A model vehicle has a thin whip aerial that must pull out upward by hand, since the model is laid on its roof for service. This part guides the whip and holds its contact.

Datum: the part's lower end, on the whip's axis, which stands upright 3.5 mm from the cab wall.
- Whip: 0.8 mm spring wire, straight from 4 mm to 44 mm up, then leaning back. Its tip is some 170 mm above that.
- Contact: a sprung brass socket, 2 mm in diameter and 8 mm long, pushed in from below and glued. A lead leaves its lower end.
- Two clips on the wall, 6 mm high, hold the part at 1 to 7 mm and at 30 to 36 mm. They are bored to suit it.

A sleeve may push the tip sideways with 0.5 N; the contact must not take that. The part is in full view and is painted black. Ten a year.

The contact can grip the whip but can't stand being levered. So the base guides the wire over the 34 mm above it. A push of 0.5 N at the tip makes at most 85 N mm. The thin wire bends across its 0.2 mm of play, so the top 7.5 mm of the guide take this as a couple of some 11 N. Below, the wire lies at most 0.1 mm off centre, and the contact feels only a few N mm. Even the whole 85 N mm makes only 33 MPa in the base's 3 mm neck, where common printing resins bear 50 MPa or more.

The guide is a 1 mm bore, 0.2 mm over the wire, with a flared mouth so that the whip finds its way in. Below, a bore of 2.1 mm and 8 mm depth takes the contact.

Outside, a plain 4.5 mm cylinder runs up to 36 mm, through both clips. It leaves 1.2 mm of wall round the contact and 1.25 mm between part and cab. Above the clips it narrows to 3 mm and ends in a 4.4 mm ball, with its top at 42 mm, just under the whip's bend.

Ten a year, with a long fine bore and a smooth face for paint, suit resin printing.

The part in CadQuery (millimetres):

```python
"""Aerial base. It guides the whip down into its socket; the whip pulls out, so that the model can lie on its roof."""

import cadquery as cq

GLUE = 0.1  # play of a glued seat
PRINT_PLAY = 0.2  # play against a face that stays as printed
LEAD_IN = 0.4
AERIAL_D = 4.5
AERIAL_L = 42
WHIP_D = 0.8
WHIP_FOOT = 4
WHIP_SOCKET = (2, 2 * WHIP_FOOT)


def turned(*profile):
    """A solid of revolution about z from (diameter, z) corners."""
    return (
        cq.Workplane("XZ")
        .polyline([(d / 2, z) for d, z in profile])
        .close()
        .revolve(360, (0, 0), (0, 1))
    )


def led_bore(d, depth, lead=LEAD_IN):
    """What a bore with a lead-in takes away, from z = 0 down."""
    return turned((0, 0), (d + 2 * lead, 0), (d, -lead), (d, -depth), (0, -depth))


base = (
    turned((0, 0), (AERIAL_D, 0), (AERIAL_D, AERIAL_L - 6), (3, AERIAL_L - 5.2), (3, AERIAL_L - 2), (0, AERIAL_L - 2))
    .union(cq.Workplane("XY").sphere(2.2).translate((0, 0, AERIAL_L - 2.2)))
    .cut(led_bore(WHIP_D + PRINT_PLAY, AERIAL_L).translate((0, 0, AERIAL_L)))
    .cut(cq.Workplane("XY").circle((WHIP_SOCKET[0] + GLUE) / 2).extrude(WHIP_SOCKET[1]))
)

result = base
```
